Datum: tray underside z, grille face y = 0, middle x; mm.

- Two blowers, 25 high, stand one behind the other on a 1 mm floor. The rear one's air must pass the front one on the right without being drawn in again.
- Rear mouth: from (−5, 129) to (37, 167), facing forward and right.
- Air inlets in the blowers' tops, to be left open: radius 31 around (−5.5, 79) and (3, 197.5).
- The tray's right wall has its inner face at x 58.5. The grille's hood ends at y 33.
- M3 threads end at z 26, at (53, 60) and (53, 168).
- The gap between the rear blower and the wall, near y 181, must also be closed; it runs from x 43.8 to 58.5. The floor has a slot 7 x 1.6 there, at x 51.
- Pressure 250 Pa; ceiling z 37.1.
- Made 20,000 times a year.

The floor, the tray's wall and the front blower's casing already form three sides of a passage. Only a roof and a rear end are missing, so the part is a flat plate with one flap folded down.

The plate lies at z 26, on the blowers' tops, and starts 0.5 mm behind the hood. Its edge passes the front inlet at x 27, 1.5 mm outside the opening, and covers the whole rear mouth. It stays 0.3 mm off the wall.

The flap closes the gap from x 44.5 outward. A 6 mm tongue on it stands in the floor's slot, so the lower end cannot swing. Two 3.4 mm holes take the screws.

At 250 Pa the roof, about 6,150 mm², carries 1.5 N. DC01 of 1 mm is stiff enough without ribs. It is stamped in a progressive die and zinc plated.

The model, in CadQuery:

```python
"""Duct. Roofs the way from the rear blower's mouth to the grille; z = 0 on the plate's underside, 26 above the tray's"""

import cadquery as cq

T, R = 1, 0.5                                   # thickness, inner bend radius
M3_CLEAR = 3.4
TRAY_W = 119
HOOD_L = 33
BLOWER_H = 25
DUCT_Z, DUCT_END, DUCT_SCREWS = T + BLOWER_H, 180, ((53, 60), (53, 168))
BAFFLE_X, TONGUE_AT, DUCT_TONGUE = 44.5, (51, DUCT_END + 1), 6

wall, front = TRAY_W / 2 - T - 0.3, HOOD_L + 0.5

roof = (
    cq.Workplane("XY")
    .polyline([(-1, front), (wall, front), (wall, DUCT_END), (41, DUCT_END), (-9, 132), (-7, 123),
               (27, 103), (27, 55), (-1, 41)])
    .close()
    .extrude(T)
    .edges("|Z").filter(lambda e: e.Center().x < 30)
    .fillet(2)
)
screws = cq.Workplane("XY").pushPoints(DUCT_SCREWS).circle(M3_CLEAR / 2).extrude(T)

inner, outer = TONGUE_AT[1] - T / 2, TONGUE_AT[1] + T / 2
baffle = (
    cq.Workplane("YZ", origin=(BAFFLE_X, 0, 0))
    .moveTo(DUCT_END - 1, 0)
    .lineTo(inner - R, 0)
    .tangentArcPoint((R, -R))
    .lineTo(inner, 0.5 - BLOWER_H)
    .lineTo(outer, 0.5 - BLOWER_H)
    .lineTo(outer, -R)
    .tangentArcPoint((-R - T, R + T))
    .lineTo(DUCT_END - 1, T)
    .close()
    .extrude(wall - BAFFLE_X)
)

# stands in the tray's floor
tongue_z = 0.2 - DUCT_Z
tongue = (
    cq.Workplane("XY", origin=(*TONGUE_AT, tongue_z))
    .rect(DUCT_TONGUE, T)
    .extrude(1 - BLOWER_H - tongue_z)
)

result = roof.cut(screws).union(baffle).union(tongue)
```
